- The right rear landing skid of a 33.5 kg drone that lands vertically.
- Datum: ground z = 0, pod middle x = 0, wing spar y = 0, nose at +y.
- Pod belly: thin plastic shell to which the skid is bonded. It is about 70 above the ground at x 47 and 76 at x 85, and rises slightly toward the rear.
- Keep clear: air outlets and a camera window between x ±36.
- A fairing will be bonded over the outboard flank later.
- Length available: y −510 to −60.
- Load: a 2 g touchdown with this skid first, about 660 N upward, and some sideways scrape.
- Rough ground, rain, 0 to 40 °C.
- The maker's powder printer is shorter than the room available, so a long part must lie diagonally.
- 60 a year.

A hollow shell spreads the touchdown along the belly, where a solid foot would punch into thin sheet. I sinter it in nylon, which is tough and takes the belly's curve without a mould.

The skid is about 418 long and 38 wide, centred at x 66. Its inner flank is at x 47, 11 mm clear of the outlets. The sole is flat from y −178 to −214 and rises toward both ends, so an edge does not dig in when the aircraft lands tilted. The flanks are rounded at 16 mm.

The flanks are 1.5 mm thick, the sole and both ends 5 mm. An inward flange, 9 mm wide, follows the belly with 0.15 mm for glue. It gives about 8,000 mm² of bond, so 660 N is only 0.08 MPa. A sharp stone under the sole is the worse case. If 50 mm of the sole's length shares the 660 N, and the flanks clamp it 35 mm apart, a sole of 1.5 mm bends at 660 × 35 / 8 / (50 × 1.5² / 6) = 154 MPa, and the nylon yields at about 45. So the sole is 5 mm thick over its whole length, and thins only through the roundings into the flanks. The thin flanks hardly clamp so thick a sole, so it bends at 660 × 35 / 4 / (50 × 5² / 6) = 28 MPa. Halfway round a rounding it is 4.2 mm thick, and a stone there, 6 mm from the flank, bends it at 660 × 6 × 29 / 35 / (50 × 4.2² / 6) = 22 MPa. At 40 °C the nylon yields at roughly 35, and a drop test must settle it.

The part is drawn tipped by 40°, as it lies in the printer.

The part in build123d (millimetres):

```python
"""Right skid."""

import functools
import math
from bisect import bisect
from itertools import accumulate
from build123d import *

def sin(degrees):
    return math.sin(math.radians(degrees))


def cos(degrees):
    return math.cos(math.radians(degrees))


def tan(degrees):
    return math.tan(math.radians(degrees))


BOND = 0.15
OVERRUN = 12  # forming tools run on past an open end
CHINE_Z = 182
POD_ROWS = ((-890, 54, 82, 26), (-826, 91, 104, 62), (-748, 130, 128, 89), (-690, 152, 141, 101), (-620, 165, 151, 109),
            (-500, 168, 156, 112), (-350, 169, 156, 113), (-100, 171, 155, 115), (200, 172, 157, 117), (350, 170, 147, 117),
            (465, 162, 133, 114), (580, 145, 113, 107), (660, 127, 93, 96), (740, 98, 64, 72), (780, 72, 45, 52))
NOSE_Y = 820
POD = (POD_ROWS, (2.3, 2.8), 7, NOSE_Y, CHINE_Z)  # rows, fullness above and below, lean of the flanks, nose, chine
SKID_X, SKID_W, SKID_R, SKID_WALL = 66, 38, 16, 1.5
SKID_SOLE = 5  # thicker than the flanks, for a sharp stone bends it between them
SKID = ((-502, 100, 0), (-490, 14, 36), (-230, 0, 600), (-150, 0, 150), (-94, 22, 36), (-70, 100, 0))  # from the side: y, z and the radius at each corner
FOOT_FLANGE = 9  # bonded to the belly
BOOM_SECTION, FLARE = (26, 24, 37), 12
BOOM_ROWS = ((-960, 15, 15, 15, 0), (-900, 17, 17, 19, 0), (-820, 21, 21, 28, 0), (-720, 24, 23, 34, 0), (-593, *BOOM_SECTION, 0), (-460, *BOOM_SECTION, 0),
             (-226, 26, 20.3, 37, 0), (-90, *BOOM_SECTION, FLARE), (25, *BOOM_SECTION, FLARE), (70, 30, 27, 38, 8), (102, 35, 32, 38, 0), (130, 37, 28, 38, 0), (156, 33, 25, 38, 0))
ARM_ROWS = (BOOM_ROWS[-1], (185, 28, 24, 37.5, 0), (240, *BOOM_SECTION, 0), (546, *BOOM_SECTION, 0), (620, 24, 22, 35, 0), (655, 19, 17, 28, 0))
FLARED = ((1, 0), (1.01, 0.22), (1.06, 0.45), (1.17, 0.67), (1.35, 0.87), (1.55, 1.04), (1.55, 1.28), (1.15, 1.47), (0.6, 1.52), (0, 1.5))  # the upper flank at full flare, in shares of half width and height
MAIN_BOOM, ARM = ((rows, 2.4, 3, nose, 0) for rows, nose in ((BOOM_ROWS, None), (ARM_ROWS, 678)))
SKID_SLANT = Rot(40, 0, 0)  # skids and their fairings are drawn as they lie in the printer, from corner to corner
CUT = Mode.SUBTRACT


def even(rows, count):
    """Rows at even steps, on curves that pass through the given ones and never overshoot them."""
    steps = [math.hypot(b[0] - a[0], 3 * max(abs(v - u) for u, v in zip(a[1:], b[1:]))) for a, b in zip(rows, rows[1:])]
    rates = [[(v - u) / h for u, v in zip(a, b)] for a, b, h in zip(rows, rows[1:], steps)]
    slopes = [rates[0], *([2 * p * q / (p + q) if p * q > 0 else 0 for p, q in zip(a, b)] for a, b in zip(rates, rates[1:])), rates[-1]]
    out = []
    for i in range(count):
        s, k = i * sum(steps) / (count - 1), 0
        while k < len(steps) - 1 and s > steps[k]:
            s, k = s - steps[k], k + 1
        t, h = s / steps[k], steps[k]
        out.append([(1 + 2 * t) * (1 - t) ** 2 * a + t * (1 - t) ** 2 * h * p + t * t * (3 - 2 * t) * b + t * t * (t - 1) * h * q
                    for a, b, p, q in zip(rows[k], rows[k + 1], slopes[k], slopes[k + 1])])
    return out


def arch(y, half, high, n, lean):
    """Thirteen evenly spaced points of half a section, from the right chine over the crown to the left."""
    turns = [k * 0.5 for k in range(361)]
    rise = [abs(sin(t)) ** (2 / n) if 0 < t < 180 else 0 for t in turns]
    fine = [((half - tan(lean) * abs(high) * r) * math.copysign(abs(cos(t)) ** (2 / n), cos(t)), high * r) for t, r in zip(turns, rise)]
    run = [0, *accumulate(math.dist(a, b) for a, b in zip(fine, fine[1:]))]
    spots = [(bisect(run, s := run[-1] * k / 12) - 1, s) for k in range(1, 12)]
    between = [[a + (b - a) * (s - run[i]) / (run[i + 1] - run[i]) for a, b in zip(fine[i], fine[i + 1])] for i, s in spots]
    return [Vector(x, y, z) for x, z in (fine[0], *between, fine[-1])]


def flank(y, half, up, down, flare, n, lean):
    """The points of one side of a boom's section, from the keel to the crown."""
    quarter = [(c / (r := (c**n + s**n) ** (1 / n)), s / r) for c, s in ((cos(10 * k), sin(10 * k)) for k in range(10))]
    upper = [[a + (b - a) * flare / FLARE for a, b in zip(plain, flared)] for plain, flared in zip(quarter, FLARED)]
    return [Vector(way * (height - tan(lean) * abs(half) * wide) * high, y, half * wide)
            for way, height, shares in ((1, down, quarter[:0:-1]), (-1, up, upper)) for wide, high in shares]


@functools.cache
def arches(form, side, inset):
    """The curves of one half of a body, moved inward square to its skin."""
    rows, fullness, lean, nose, chine = form
    onward = lambda a, b: tuple(u + (u - v) * OVERRUN / abs(a[0] - b[0]) for u, v in zip(a, b))
    if nose:
        reach = (nose - rows[-1][0]) / 0.4
        front = [(nose - reach * (1 - math.sqrt(1 - (0.8 * f) ** 2)), *(v * f for v in rows[-1][1:])) for f in (0.85, 0.7, 0.5, 0.3, 0.15)]
    else:
        front = [onward(rows[-1], rows[-2])]
    stations = even([onward(rows[0], rows[1]), *rows, *front], 90 if form is MAIN_BOOM else 36)
    if form is POD:
        grid = [arch(y, half, up if side > 0 else -down, fullness[side < 0], lean) for y, half, up, down in stations]
    else:
        grid = [flank(y, side * half, *more, fullness, lean) for y, half, *more in stations]
    curves, last = [], len(grid[0]) - 1
    for i, row in enumerate(grid):
        before, after, points = grid[max(i - 1, 0)], grid[min(i + 1, len(grid) - 1)], []
        for k, point in enumerate(row):
            over = row[k + 1] - row[k - 1] if 0 < k < last else Vector(0, 0, side if k == 0 else -side)
            point = point - (after[k] - before[k]).cross(over).normalized() * (side * inset)
            y = row[0].Y - (inset if nose and i else 0) if i in (0, len(grid) - 1) else point.Y
            points.append(Vector(point.X, y, point.Z + chine))
        ways = [Vector(-tan(lean), 0, way * side).normalized() * (b - a).length for way, (a, b) in ((1, points[:2]), (-1, points[-2:]))]
        curves.append(Edge.make_spline(points, ways, parameters=list(range(last + 1)), scale=False))
    return curves


@functools.cache
def hull(form, side, inset=0.0, skirt=0.0):
    """The upper (1) or lower (-1) half of a body, or all of it (0). A skirt carries a half on past the chine."""
    if not side:
        return Solid.make_loft([Wire(pair) for pair in zip(arches(form, 1, inset), arches(form, -1, inset))])
    past = Vector(0, 0, -side * skirt)
    base = lambda a, b: Wire.make_polygon([a, a + past, b + past, b] if skirt else [a, b], close=False).edges()
    return Solid.make_loft([Wire([curve, *base(curve @ 1, curve @ 0)]) for curve in arches(form, side, inset)])


def runner(profile, width, radius, inset=0.0, sole=0.0):
    """A side view drawn out to its width about the right skid's middle, and rounded along both flanks. A sole has its own inset."""
    with BuildPart() as body:
        with BuildSketch(Plane.YZ.offset(SKID_X)) as side:
            Polygon(*(corner[:2] for corner in profile), align=None)
            for y, z, r in profile[1:-1]:
                fillet(side.vertices().sort_by_distance((y, z, 0))[0], r)
            offset(amount=-(sole or inset), kind=Kind.INTERSECTION)
        extrude(amount=width / 2 - inset, both=True)
        top = body.faces().sort_by(Axis.Z)[-1]
        fillet([edge for face in body.faces().filter_by(Axis.X) for edge in face.edges() if edge not in top.edges()], radius - inset)
    return body.part


def slanted(part):
    with BuildPart() as piece:
        add(SKID_SLANT * part)
    return piece.part


with BuildPart() as skid:
    add(runner(SKID, SKID_W, SKID_R))
    with BuildPart(mode=CUT):  # the room, up to the flange
        add(runner(SKID, SKID_W, SKID_R, SKID_WALL, SKID_SOLE))
        add(hull(POD, -1, -BOND - SKID_WALL), mode=CUT)
    add(runner(SKID, SKID_W, SKID_R, FOOT_FLANGE), mode=CUT)
    add(hull(POD, -1, -BOND), mode=CUT)

result = slanted(skid.part)
```
